Under a tracked cleaning robot, pairs of rollers ride on rockers and press the belt to the glass. This part carries one roller between a rocker's two cheeks and doesn't turn.
- Cheeks: inner faces 108 mm apart, each 4.76 mm thick, with a 5.5 mm hole on the roller's axis.
- Roller: 76 mm wide. Measured from the inner cheek's face, it lies from 12 to 88 mm.
- Bearings: two sealed ones, 10 × 26 × 8 mm, flush with the roller's ends. Their inner rings measure 15 mm outside.
- The bearings must not wander along the axle, and a worn roller must be changed on site with hand tools.
- Worst load: one track's whole share of the weight, 270 N, on this roller.
- Wet, gritty surroundings.
- Needed: 600 a year.

With 270 N on the roller, each bearing passes 135 N into the axle. The far bearing's centre is 24 mm from its cheek, where the reaction is 125 N. That gives 3.0 N m, or 31 MPa in a 10 mm section, which is little for 7075-T6. The bearings' bore sets the diameter, and strength doesn't.

The axle is turned from bar. Its middle is 12 mm thick from 20 to 80 mm, and these shoulders stop both inner rings from moving inward. Outside each bearing, a 1.1 mm groove down to 9.6 mm takes a standard circlip, with 0.1 to 0.2 mm of play. Roller, bearings and axle so form one unit, which is changed on site without a press.

Both ends are faced to fit the 108 mm between the cheeks and tapped M5, 11 mm deep. A screw through each cheek clamps the axle endwise, so the axle also braces the two cheeks.

The part in FreeCAD (millimetres):

```python
"""Rocker axle."""

import math
import FreeCAD as App
import Part
from FreeCAD import Vector

PITCH = {3: 0.5, 4: 0.7, 5: 0.8, 6: 1, 8: 1.25}
CORE = {3: 2.5, 4: 3.3, 5: 4.2, 6: 5, 8: 6.8}
BELT_X = 225
ROLLER_W = 76
ROCKER_X = 175
ROCKER_BAY = 108
Z = Vector(0, 0, 1)


def at(x, y, z, way=Z):
    """A place whose z axis points along way."""
    return App.Placement(Vector(x, y, z), App.Rotation(Z, way))


def turned(profile):
    """A body of revolution about z from (radius, z) points."""
    points = [Vector(r, 0, z) for r, z in profile]
    face = Part.Face(Part.makePolygon(points + points[:1]))
    return face.revolve(Vector(0, 0, 0), Z, 360)


def tap(body, d, depth, *places):
    """Blind tapped holes, drilled three pitches deeper."""
    r, floor = CORE[d] / 2, depth + 3 * PITCH[d]
    tool = turned([(0, 0), (d / 2, 0), (d / 2, -depth), (r, -depth), (r, -floor), (0, -floor - r * math.tan(math.radians(31)))])
    for place in places:
        body = body.cut(tool.transformed(place.toMatrix()))
    return body


def groove(body, d, z, width):
    """An outside groove round z, down to the diameter d."""
    return body.cut(turned([(d / 2, z), (d / 2 + 3, z), (d / 2 + 3, z + width), (d / 2, z + width)]))


def shaft(steps, c=0.5):
    """Profile of a solid shaft from (diameter, end) steps that start at z = 0, with both ends chamfered."""
    points, z = [], 0
    for d, end in steps:
        points, z = points + [(d / 2, z), (d / 2, end)], end
    first, last = points[0][0], points[-1][0]
    return [(0, 0), (first - c, 0), (first, c), *points[1:-1], (last, z - c), (last - c, z), (0, z)]


def axle_steps(start, length):
    return [(10, BELT_X - ROLLER_W / 2 + 8 - start), (12, BELT_X + ROLLER_W / 2 - 8 - start), (10, length)]


ROLLER_GROOVE = (9.6, 1.1)  # DIN 471 for a 10 mm shaft
ROLLER_GROOVES = (BELT_X - ROLLER_W / 2 - 0.1 - ROLLER_GROOVE[1], BELT_X + ROLLER_W / 2 + 0.1)
ROCKER_AXLE = shaft(axle_steps(ROCKER_X, ROCKER_BAY))


def tapped_shaft(profile, near=None, far=None):
    """A turned shaft with (thread, depth) in its near and far end."""
    piece = turned(profile)
    if near:
        piece = tap(piece, *near, at(0, 0, 0, -Z))
    if far:
        piece = tap(piece, *far, at(0, 0, profile[-1][1]))
    return piece


profile = ROCKER_AXLE
start = ROCKER_X

axle = tapped_shaft(profile, (5, 11), (5, 11))
for x in ROLLER_GROOVES:
    axle = groove(axle, ROLLER_GROOVE[0], x - start, ROLLER_GROOVE[1])

result = axle
Part.show(result)
```
